A floor-standing machine's base has two doorways, each 700.7 mm wide and 360.9 mm high and closed by a pair of these doors, left and right; 240 doors are needed a year. Measured from the jamb, the sill and the closed door's front face, each door turns on two upright sleeves, 7 mm in diameter and 4 mm long, 22.5 mm from the jamb and 10 mm behind the face, which start 1 mm from sill and lintel, and it rests on a washer 2 mm above the sill. A 4 kg magnetic catch hangs from the lintel 50 mm from the doorway's middle, with its stem 23.5 mm behind the face and its magnet reaching forward 7 to 18 mm below the lintel; the door also takes a recessed pull (body 25.2 x 67.2 mm for a 26 x 68 mm cut-out, M3 screws 84 mm apart) and an M5 earth stud.

The loads are a hand's pull and a 4 kg catch, so 1.52 mm steel sheet is enough if its edges are stiff. I laser-cut it and fold all four edges into a pan, 346.6 x 356.9 mm, which leaves 2.5 mm at the sides and 2 mm above and below.

The flanges are 22 mm deep, 1.5 mm short of the catch's stem, and the magnet reaches past the top one to the skin. The pivots are plain 7.4 mm holes in the top and bottom flanges, so no hinge is needed. As the door opens, its rounded front edge passes the jamb with about 1 mm to spare.

The pull sits at mid-height, and pivot and earth holes go through both flanges. Turned end for end, the same piece is a left or a right door, so 240 a year are one part. The pull's screws go into clinch nuts. The coat is powder, with the earth point masked.

The part in CadQuery (millimetres):

```python
"""Cabinet door, drawn lying on its front face. Origin in the middle of that face; the door's height runs along y,
z points into the cabinet, and the pivots lie toward +x."""

import cadquery as cq

CLINCH = {3: (4.2, 6.3, 1.5), 4: (5.4, 7.9, 2), 5: (6.4, 8.7, 2)}  # self-clinching nut: hole, body, height
EARTH_STUD = 5
TUBE = 38.1
SHEET = 1.52
WIDTH = 980
BASE_LOW = 83
INNER_W = WIDTH - 2 * TUBE
FLOOR_Z = BASE_LOW + TUBE
BAY_W = 165
DOORWAY_W = INNER_W - BAY_W - TUBE
DOORWAY_TOP = 482
DOOR_GAP, DOOR_LIFT, DOOR_FLANGE = 2.5, 2, 22
DOOR_W, DOOR_H = (DOORWAY_W - 3 * DOOR_GAP) / 2, DOORWAY_TOP - FLOOR_Z - 2 * DOOR_LIFT
PIVOT_IN = 20
PIVOT_Y = 10
PIVOT_D = 7
DOOR_EARTH = (40, 12)
PULL_IN = 45
PULL_CUT = (26, 68)
PULL_HOLES = 84


def fold(plane, span, flange, thickness, length):
    """Sheet with a square bend up at each end of span, centred on plane."""
    x, t = span / 2, thickness
    return (
        cq.Workplane(plane)
        .moveTo(-x, flange)
        .lineTo(-x, 2 * t)
        .tangentArcPoint((2 * t, -2 * t))
        .lineTo(x - 2 * t, 0)
        .tangentArcPoint((2 * t, 2 * t))
        .lineTo(x, flange)
        .lineTo(x - t, flange)
        .lineTo(x - t, 2 * t)
        .tangentArcPoint((-t, -t))
        .lineTo(-x + 2 * t, t)
        .tangentArcPoint((-t, t))
        .lineTo(-x + t, flange)
        .close()
        .extrude(length / 2, both=True)
    )


def pan(width, height, flange, thickness):
    """A panel with its face on z = 0 and four flanges folded up."""
    sides = fold("XZ", width, flange, thickness, height - 4 * thickness)
    ends = fold("YZ", height, flange, thickness, width - 4 * thickness)
    return sides.union(ends)


pull = PULL_IN - DOOR_W / 2
pivot = DOOR_W / 2 - PIVOT_IN

pull_window = (
    cq.Workplane("XY")
    .center(pull, 0)
    .rect(*PULL_CUT)
    .extrude(SHEET)
    .edges("|Z")
    .fillet(2)
)
pull_holes = (
    cq.Workplane("XY")
    .pushPoints([(pull, -PULL_HOLES / 2), (pull, PULL_HOLES / 2)])
    .circle(CLINCH[3][0] / 2)
    .extrude(SHEET)
)
pivot_holes = (
    cq.Workplane("XZ")
    .center(pivot, PIVOT_Y)
    .circle((PIVOT_D + 0.4) / 2)
    .extrude(DOOR_H, both=True)
)
earth_holes = (
    cq.Workplane("XZ")
    .center(pivot - DOOR_EARTH[0], DOOR_EARTH[1])
    .circle(EARTH_STUD / 2)
    .extrude(DOOR_H, both=True)
)

door = (
    pan(DOOR_W, DOOR_H, DOOR_FLANGE, SHEET)
    .cut(pull_window)
    .cut(pull_holes)
    .cut(pivot_holes)
    .cut(earth_holes)
)

result = door
```
